Two identical axles cross a small welding tractor. Positions are in mm along the axle from its middle.

- Wheels: keyed 10 mm bores, hubs from 43.1 to 51.1 at both ends, then a 2.5 mm washer and an M6 cap nut with 7 mm of thread.
- Bearings: 10 mm bores, −43.1 to −32.1 and 37.1 to 43.1.
- Worm wheel: 12 mm bore, −19 to −1. Sleeve to 15. Sprocket: 12 mm bore, to 28.9. Ring to 37.1.
- The second axle has a plain spacer from −19 to 15.
- Keys to DIN 6885: 4 x 4 x 12 for worm wheel and sprocket, 3 x 3 x 6 for wheels.

The rear nut has to clamp everything from worm wheel to wheel; the front nut clamps wheel and bearing. Torque reaches 7 N m. Each wheel carries 115 N, 51.6 from the middle. We need 600 a year.

Both nuts need something to clamp against. A 15 mm collar from −32.1 to −19 serves both: the front bearing seats on one side and the worm wheel on the other.

The axle is C45, 120 mm long, turned, with milled keyseats and ground seats. Bearing seats are 10.005 mm for a light press. Wheel seats are 9.98 and gear seats 11.98, so those pieces slide on. Each seat behind the collar ends 0.3 mm before the piece on it does, so the nut presses the pieces together and not the axle's own steps.

One axle fits both places; on the second, the worm wheel's keyseat stays empty.

At the wheel, 115 N acts 14 mm from the front bearing's middle: 1.6 N m, or 16 MPa in 10 mm. The keyseat leaves 8.2 mm. Taken as a shaft of that size, it sees 65 MPa from 7 N m.

The part in FreeCAD (millimetres):

```python
"""Axle."""

import FreeCAD as App
import Part
from FreeCAD import Vector

BOTH = (-1, 1)


def stepped(z, *steps, edge=0.5):
    """The outline (r, z) of a shaft that starts at z; each step is (diameter, end). Outer corners are chamfered."""
    radii, points = [0, *(d / 2 for d, _ in steps), 0], []
    for k, (d, end) in enumerate(steps):
        r = d / 2
        a, b = (min(edge, r - other, (end - z) / 3) if r - other > 0.2 else 0 for other in (radii[k], radii[k + 2]))
        points += [(r - a, z), (r, z + a), (r, end - b), (r - b, end)]
        z = end
    return list(dict.fromkeys((round(r, 4), round(z, 4)) for r, z in points))


def half_section(outline):
    """The face between an outline (r, z) and the z axis."""
    points = [(0, outline[0][1]), *outline, (0, outline[-1][1]), (0, outline[0][1])]
    return Part.Face(Part.makePolygon([Vector(r, 0, z) for r, z in points]))


def keyseat(middle, length, width, floor):
    """The cutter for a round-ended keyseat along z, from x = floor outwards."""
    r = width / 2
    low, high = middle - length / 2 + r, middle + length / 2 - r
    a, b = Vector(floor, r, low), Vector(floor, r, high)
    c, d = Vector(floor, -r, high), Vector(floor, -r, low)
    wire = Part.Wire([
        Part.LineSegment(a, b).toShape(),
        Part.Arc(b, Vector(floor, 0, high + r), c).toShape(),
        Part.LineSegment(c, d).toShape(),
        Part.Arc(d, Vector(floor, 0, low - r), a).toShape(),
    ])
    return Part.Face(wire).extrude(Vector(width, 0, 0))


CHAIN_Y = 27.5
GEAR_W = 9
WORM_Y = -5.5
FRONT_BEARING = (35, 11)
HUB_Y = 43.1
HUB_L = 8
AXLE_END = 60
GEAR_HUB_L = 9
TOOTH_W = 2.8
SPROCKET_HUB = (19, 12.5)
GEAR_FROM, GEAR_TO = WORM_Y - GEAR_W / 2 - GEAR_HUB_L, WORM_Y + GEAR_W / 2
SPROCKET_FROM, SPROCKET_TO = CHAIN_Y - SPROCKET_HUB[1], CHAIN_Y + TOOTH_W / 2
FRONT_SHOULDER = FRONT_BEARING[1] - HUB_Y
WHEEL_SEAT, BEARING_SEAT, GEAR_SEAT, AXLE_D = 9.98, 10.005, 11.98, 15
SEAT_END, THREAD_END = HUB_Y + HUB_L - 0.3, HUB_Y + HUB_L + 1.7
AXLE = stepped(-AXLE_END, (6, -THREAD_END), (4.6, -SEAT_END), (WHEEL_SEAT, 0.3 - HUB_Y), (BEARING_SEAT, FRONT_SHOULDER), (AXLE_D, GEAR_FROM),
               (GEAR_SEAT, SPROCKET_TO - 0.3), (BEARING_SEAT, HUB_Y - 0.3), (WHEEL_SEAT, SEAT_END), (4.6, THREAD_END), (6, AXLE_END), edge=0.4)
GEAR_KEYS, WHEEL_KEYS = [(y, 12, 4, 3.5) for y in ((GEAR_FROM + GEAR_TO) / 2, SPROCKET_FROM + 6.3)], [(s * (HUB_Y + 3.6), 6, 3, 3.2) for s in BOTH]
KEYSEATS = GEAR_KEYS + WHEEL_KEYS

axle = half_section(AXLE).revolve(Vector(0, 0, 0), Vector(0, 0, 1), 360)
for middle, length, width, floor in KEYSEATS:
    axle = axle.cut(keyseat(middle, length, width, floor))

result = axle
Part.show(result)
```
